A water jet that strips concrete works inside a shroud. This part covers one quarter of its top: from the middle seam to a side plate 672 mm away, and from the lance's slot down to the skirt.

Heights are above the floor, distances from the slot's middle:
- the slot stays open 58 mm to each side;
- rubber lips are clamped flat by a 28 mm strip centred 76 mm out;
- a rubber skirt hangs 19° off vertical, clamped by a 28 mm strip at 488 mm height and 192.5 mm out;
- both strips have M6 screws 84 and 252 mm either side of the quarter's middle, with a 5 mm backing bar inside to share the thread;
- moving gear overhead: stay below 650 mm.

Chips and water strike from inside. 120 a year.

Two clamped rubbers ask for two flat lands: one level at the slot, one leaning 19° for the skirt. A single sheet with two bends joins them. The level land is 42 mm wide at 618 mm height. A short slope falls to a shoulder at 597 mm, and the wall runs down to 462 mm, 26 mm below its screws. Water runs off outward.

Sheet of 3 mm S235 takes the chips, and the bends stiffen it along its length. Both bends have a 4 mm inner radius. Alone, 3 mm holds too little M6 thread, so the eight holes are tapped together with the backing bars after welding.

The holes are symmetrical about the part's middle, so one blank serves all four quarters. At 672 mm it also suits a short press brake. Laser cutting, bending and zinc plating need no special tools.

The model, in FreeCAD:

```python
"""Shroud roof. A quarter of the roof, in the length that the brake takes"""

import FreeCAD as App
import Part
from FreeCAD import Vector
from math import cos, radians, sin, tan

Y = Vector(0, 1, 0)
Z = Vector(0, 0, 1)
BEAM_Y = 672
ROOF_T = 3
BEND_R = 4  # inner radius
SHOULDER, SLOPE, ROOF_DROP, RIDGE, SLOT_U = (155, 597), 19, 135, (100, 618), 58
BATTEN_Z = 488
ROOF_SCREW_YS = [-588 + 168 * k for k in range(8)]
LIP_SCREW_U = 76


def folded(points, t, r, length):
    """A bent sheet, centred on y = 0: one face runs through the points (u, v), the metal lies to its left. All bends turn left."""
    near = [Vector(u, 0, v) for u, v in points]
    ways = [(b - a).normalize() for a, b in zip(near, near[1:])]
    far = []
    for p, a, b in zip(near, ways[:1] + ways, ways + ways[-1:]):
        far.append(p + (a + b).cross(Y) * (t / (1 + a.dot(b))))
    section = Part.Face(Part.makePolygon(near + far[::-1] + near[:1]))
    section.translate(Y * (-length / 2))
    sheet = section.extrude(Y * length)
    for corners, radius in ((near[1:-1], r + t), (far[1:-1], r)):
        bends = [e for e in sheet.Edges if any(e.CenterOfMass.distanceToPoint(p) < 1e-3 for p in corners)]
        sheet = sheet.makeFillet(radius, bends)
    return sheet


def drills(points, way, d, depth):
    """Cylinders along way, 1 mm longer than depth at both ends."""
    return [Part.makeCylinder(d / 2, depth + 2, p - way, way) for p in points]


def wall_u(z):
    """From the slot's middle out to the wall's outer face at height z."""
    return SHOULDER[0] + (SHOULDER[1] - z) * tan(radians(SLOPE))


ROOF_LOW = SHOULDER[1] - ROOF_DROP
WALL_OUT = Vector(cos(radians(SLOPE)), 0, sin(radians(SLOPE)))  # normal of the rear wall's outside

ys = [y - BEAM_Y / 2 for y in ROOF_SCREW_YS if y > 0]
roof = folded([(wall_u(ROOF_LOW), ROOF_LOW), SHOULDER, RIDGE, (SLOT_U, RIDGE[1])], ROOF_T, BEND_R, BEAM_Y)
holes = drills([Vector(wall_u(BATTEN_Z), y, BATTEN_Z) for y in ys], WALL_OUT * -1, 6, ROOF_T)
holes += drills([Vector(LIP_SCREW_U, y, RIDGE[1]) for y in ys], Z * -1, 6, ROOF_T)

result = roof.cut(holes)
Part.show(result)
```
